Two runway beams meet above a column, and this part gives both a seat on it.

- Datum: the column's axis; x runs along the beams.
- Below: a 250 mm square column, and two 12 mm ribs on each side at y = ±103 mm, reaching to x = ±385 mm.
- Above: the beams are 250 mm wide. Their M20 bolts stand at x = ±340, y = ±180 mm, each through a 70 mm square packer that carries the load.
- Levelling screws press down at x = ±275, y = ±180 mm.
- Load: 35 kN on each beam's pair of packers.
- 48 a year, for dry halls.

The seat must reach past both bolt rows, so I make it 800 x 450 mm. That puts 60 mm of plate beyond the bolts along the beams and 45 mm across, and the packers lie fully on it.

Thickness follows from the overhang beside the ribs. Each packer brings 17.5 kN, 71 mm outside the rib's face: 1.24 kN·m. Spread over some 166 mm of plate, 20 mm of S235 sees about 110 N/mm². At 12 mm it would be 310 N/mm², past yield.

The piece is laser cut with its four 22 mm holes. They give M20 bolts 1 mm of play all round. The levelling screws need no holes, only the flat surface. The corners have a 15 mm radius.

The model, in CadQuery:

```python
"""Splice head plate."""

import cadquery as cq

HEAD_T = 20
HEAD_W = 450
SPLICE_HEAD_L = 800
HEAD_BOLT_Y = 180
HEAD_BOLT_IN = 60
CLEAR = {20: 22}  # ISO 273, medium
CORNER = 15

result = (
    cq.Workplane("XY")
    .box(SPLICE_HEAD_L, HEAD_W, HEAD_T, centered=(True, True, False))
    .edges("|Z")
    .fillet(CORNER)
    .faces(">Z")
    .workplane(origin=(0, 0, HEAD_T))
    .rarray(SPLICE_HEAD_L - 2 * HEAD_BOLT_IN, 2 * HEAD_BOLT_Y, 2, 2)
    .hole(CLEAR[20])
)
```
